A slotted air cylinder has a 6.2 mm slot along its top. This part covers the slot so that dust can be sucked away beneath it, while a carriage lifts it and lays it down again.

Requirements:
- Lies in a recess 16.4 mm wide and 0.2 mm deep, 265 mm long.
- Magnetic strips under the recess, 4.6 to 8.6 mm each side of the middle, must hold it down.
- The carriage lifts it 7.4 mm, with bends down to 39 mm radius, for 5 million double strokes.
- An M2.5 screw with a clamp plate holds each end, 4 mm from the barrel's end. The band must slide there for setting.
- A 2 mm key must reach another screw, 8.5 mm from the barrel's end, with the band in place.
- Air is sucked up through it 12.5 mm from each end of the barrel, through about 10 mm².
- 5 to 60 °C; 3,000 a year.

The band must bend easily, spring back flat and be magnetic. Hard-rolled 301 stainless strip does all three. At 0.1 mm thick its strain over the 39 mm bend is 0.05/39 = 0.13%, about 250 MPa; at 0.2 mm it would be twice that. Life at this strain is still to be tested.

A width of 16 mm leaves 0.2 mm a side in the recess and reaches over most of both magnetic strips.

Each end has one notch, 2.9 mm wide, that does three jobs. The clamp screw passes through it, so the band can be drawn straight before it is clamped. The key reaches the second screw through it. It ends in a 5 mm hole for the suction. One punch can form notch and end together as the strip is parted.

CAD program (CadQuery, mm):

```python
"""Outer band. A notch at each end lets it slide under its clamp, admits the key to the second screw and ends in the suction hole.

y runs along the slot from the cylinder's end face; the barrel's ends are at y = 23.5 and 288.5. z is measured from the bore's axis.
"""

from math import sqrt
import cadquery as cq

STROKE = 110
HOME = 101  # end face to the carriage's middle, at the end of the stroke
LENGTH = STROKE + 2 * HOME
CLEAR = {2.5: 2.9, 3: 3.4, 4: 4.5, 5: 5.5}  # ISO 273 clearance holes
OUTER_SEAT = 18.3
OUTER_W, OUTER_T = 16, 0.1
WAVE = 47.5
FOOT = 0.25
OUTER_LIFT = 7.4
BAND_Y = 24.5
SUCTION_Y = 36
SUCTION_D = 5
DECK = 31.5


def wave_radii(lift):
    """The radii of a band's foot and crest."""
    total = (WAVE**2 + lift**2) / (2 * abs(lift))
    return FOOT * total, (1 - FOOT) * total


def wave(lift, y):
    """How far a band stands off its seat at y from the carriage's middle."""
    foot, crest = wave_radii(lift)
    if abs(y) < (1 - FOOT) * WAVE:
        return lift - lift / abs(lift) * (crest - sqrt(crest**2 - y**2))
    return lift / abs(lift) * (foot - sqrt(foot**2 - max(WAVE - abs(y), 0)**2))


def band(width, thickness, under, lift):
    level = under + thickness / 2
    path = cq.Workplane("YZ").moveTo(BAND_Y, level).lineTo(HOME - WAVE, level)
    for y in (FOOT - 1) * WAVE, (1 - FOOT) * WAVE, WAVE:
        path = path.tangentArcPoint((HOME + y, level + wave(lift, y)), relative=False)
    path = path.lineTo(LENGTH - BAND_Y, level).wire()
    return cq.Workplane("XZ", origin=(0, BAND_Y, level)).rect(width, thickness).sweep(path)


OUTER_BAND = (OUTER_W, OUTER_T, OUTER_SEAT, OUTER_LIFT)

notches = (
    cq.Workplane("XY")
    .pushPoints([(0, BAND_Y), (0, LENGTH - BAND_Y)])
    .rect(CLEAR[2.5], 2 * (SUCTION_Y - BAND_Y))
    .extrude(DECK)
)
suction_holes = (
    cq.Workplane("XY")
    .pushPoints([(0, SUCTION_Y), (0, LENGTH - SUCTION_Y)])
    .circle(SUCTION_D / 2)
    .extrude(DECK)
)

result = band(*OUTER_BAND).cut(notches.union(suction_holes))
```
